A miter gauge's fence stands upright against this bracket, which joins it to the turning plate. Take the pivot's axis and the top of the guide bar as datum. The plate's underside is at 3 mm height, and a sole of the same depth begins 14 mm behind the pivot. An 11.96 mm pivot spigot passes through. Four M4 screws come from above at 22 and 68 mm to each side and reach 2.7 mm below the plate; the bracket must turn slightly about the spigot for squaring. The fence's back is 17 mm ahead, with a T-slot for M6 at 36.8 mm height, and its top overhangs rearwards from 60 mm up. A 30 mm handle sweeps 60° each way at 50 mm radius, and a key must pass it. The fence takes 50 N at 200 mm to one side and must also go down onto the table. The bracket has to ride back over the table's edge after sagging 0.1 mm. 1,500 a year.

An angle section does the job directly, and at 1,500 a year a stock 50 × 30 × 4 extrusion in 6061-T6 avoids a die. It is sawn to 180 mm, milled, tumbled and anodised.

The foot is faced to 3 mm, level with the sole, and tapped M4 for the four screws. A 12.1 mm bore lets it turn on the spigot while the fence is squared. A 30° ramp, 1.5 mm high, under the front edge lifts the foot over the table's edge.

The upright ends at 49 mm, 11 mm below the fence's overhang, and its top corners are cut by 15 mm. The fence screws stand 70 mm to each side, where a key clears the handle, which reaches 58 mm. Their slots are 6.6 mm wide and allow 3 mm of height adjustment.

At the worse-loaded fence screw the upright carries 10 N·m / 0.14 m + 25 N = 96 N. If 40 mm of the foot's length shares that moment, it sees about 60 MPa.

The model, in OpenSCAD:

```openscad
// Fence bracket.

$fn = 96;

CLEAR = 6.6;  // clearance hole for M6
BRACKET_L = 180;
BRACKET_H = 49;
FOOT_W = 30;
BRACKET_T = 4;
FOOT_T = 3;
BRACKET_FRONT = 17;
BRACKET_CORNER = 15;
FOOT_BORE = 12.1;
RAMP_H = 1.5;
RAMP_ANGLE = 30;  // the heel rides up over the table's edge
BRACKET_SCREW_XS = [-68, -22, 22, 68];
FENCE_SCREW_X = 70;
FENCE_LIFT = 3;  // a key passes the handle at every angle
SLOT_Z = 36.5;
eps = 0.01;

module bracket() {
    difference() {
        translate([0, -BRACKET_FRONT, 0])
            rotate([90, 0, 90])
                linear_extrude(BRACKET_L, center = true)
                    polygon([
                        [RAMP_H / tan(RAMP_ANGLE), 0],
                        [FOOT_W, 0],
                        [FOOT_W, FOOT_T],
                        [BRACKET_T, FOOT_T],
                        [BRACKET_T, BRACKET_H],
                        [0, BRACKET_H],
                        [0, RAMP_H],
                    ]);

        for (side = [0, 1])
            mirror([side, 0, 0])
                corner_cut();

        foot_hole(FOOT_BORE);  // turns on the pivot bush while the fence is squared
        for (x = BRACKET_SCREW_XS)
            translate([x, 0, 0])
                foot_hole(4);  // M4, screwed from above through the plate
    }
}

module corner_cut() {
    translate([
        BRACKET_L / 2 - BRACKET_CORNER / 2,
        -BRACKET_FRONT - eps,
        BRACKET_H - BRACKET_CORNER / 2
    ])
        rotate([0, 45, 0])
            translate([-BRACKET_CORNER, 0, 0])
                cube([2 * BRACKET_CORNER, BRACKET_T + 2 * eps, BRACKET_CORNER]);
}

module foot_hole(d) {
    translate([0, 0, -eps])
        cylinder(d = d, h = FOOT_T + 2 * eps);
}

module slots() {
    for (x = [-FENCE_SCREW_X, FENCE_SCREW_X])
        translate([x, 0, SLOT_Z])
            rotate([90, 0, 0])
                linear_extrude(BRACKET_FRONT + eps)
                    hull()  // lets the fence down onto the table
                        for (z = [-FENCE_LIFT / 2, FENCE_LIFT / 2])
                            translate([0, z])
                                circle(d = CLEAR);
}

difference() {
    bracket();
    slots();
}
```
